Above a gantry's track, a plastic cable chain 90 mm wide lies in a tray and doubles back over itself. Past its fixed end, the upper run needs something to slide on, and that is this part. It stands in a tray 1,589 mm long and 137 mm wide inside, over seven cables and hoses of up to 10 mm that lie within 38 mm of the centreline. The chain's lower run ends just before the tray and is 36 mm high from the tray's floor; the upper run must pass on at that level. Four M5 screws hold tray and part together, 700 mm either way from the tray's middle and 59 mm either side of the centreline. The chain with its cables weighs about 2 kg/m and slides to and fro all shift, indoors. One per machine, 12 a year.

A long, smooth table with a tunnel beneath it is a hat section: one sheet, four bends, open at both ends for the cables. It is laser cut and folded from 1.5 mm galvanised DX51D. Zinc suits a sliding face here, since the chain would scrape paint off.

The top is 36 mm above the tray's floor, level with the chain's lower run, so at nominal size the links meet no step. Folding can leave the height about 0.5 mm out, though, and square cut ends would then shave the links. So the edge of the outer face has a 1 mm round at both ends, twice as deep as that step. It is filed on the flat blank, straight across from foot to foot, and the other cut edges are deburred. The top is 100 mm wide, 5 mm more than the chain on each side. Inside remain 97 x 34.5 mm, ample for 10 mm cables.

The 16 mm feet bring the width to 132 mm, which fits the tray, and carry four 5.5 mm holes for the shared screws. The deck is 1,589 mm long, like the tray. The feet are folded first.

The part in build123d (millimetres):

```python
"""Glide deck. A hat section as high as the chain's lower run.

Its length runs along z from one end; y is up from the tray's floor, and x = 0 is the centreline.
"""

from build123d import *

X, Y, Z = Vector(1, 0, 0), Vector(0, 1, 0), Vector(0, 0, 1)
BOTH = (-1, 1)
UNDER_TOP = (Align.CENTER, Align.CENTER, Align.MAX)
CLEAR = {3: 3.4, 4: 4.5, 5: 5.5, 6: 6.6, 8: 9, 10: 11, 12: 13.5, 16: 17.5, 20: 24}
SHEET_T, SHEET_R = 1.5, 2
TRAY_L = 1590
TRAY_SCREWS = [(x, b * 59) for x in (-700, 700) for b in BOTH]
CHAIN_H = 36
GLIDE_W, GLIDE_FOOT = 100, 16  # past the fixed end the upper run glides on a deck over the cables
GLIDE_ROUND = 1  # at both ends, so that a deck folded 0.5 too high doesn't shave the links


def at(x, y, z, way=Z, across=None):
    """A place whose own z points along way and whose own x along across."""
    return Plane((x, y, z), x_dir=across or (Y if abs(way.X) > 0.9 else X), z_dir=way).location


def drill(places, d, depth=None):
    """Holes right through, or to a depth from each place."""
    with Locations(*places):
        if depth:
            Cylinder(d / 2, depth, align=UNDER_TOP, mode=Mode.SUBTRACT)
        else:
            Hole(d / 2)


def bent_section(corners, thick, radius):
    """Sheet that follows the corners with one face and lies to their right."""
    ways = [(Vector(b) - Vector(a)).normalized() for a, b in zip(corners, corners[1:])]
    rights = [Vector(w.Y, -w.X) for w in ways]
    mitres = [(p + q) / (1 + p.dot(q)) for p, q in zip([rights[0], *rights], [*rights, rights[-1]])]
    inner = [Vector(c) + m * thick for c, m in zip(corners, mitres)]
    outside = [p.cross(q).Z < 0 for p, q in zip(ways, ways[1:])]
    with BuildSketch() as sketch:
        with BuildLine():
            FilletPolyline(*corners, radius=[radius + thick if out else radius for out in outside])
            FilletPolyline(*inner, radius=[radius if out else radius + thick for out in outside])
            Line(corners[0], inner[0])
            Line(corners[-1], inner[-1])
        make_face()
    return sketch.sketch


GLIDE = [(-GLIDE_W / 2 - GLIDE_FOOT, SHEET_T), (-GLIDE_W / 2, SHEET_T), (-GLIDE_W / 2, CHAIN_H), (GLIDE_W / 2, CHAIN_H), (GLIDE_W / 2, SHEET_T), (GLIDE_W / 2 + GLIDE_FOOT, SHEET_T)]

with BuildPart() as deck:
    extrude(bent_section(GLIDE, SHEET_T, SHEET_R), TRAY_L - 1, dir=Z)
    drill([at(y, 0, (TRAY_L - 1) / 2 + x, Y) for x, y in TRAY_SCREWS], CLEAR[5])
    fillet(deck.edges().filter_by(Axis.X).group_by(Axis.Y)[-1], GLIDE_ROUND)  # it runs on round the bends, from foot to foot

result = deck.part
```
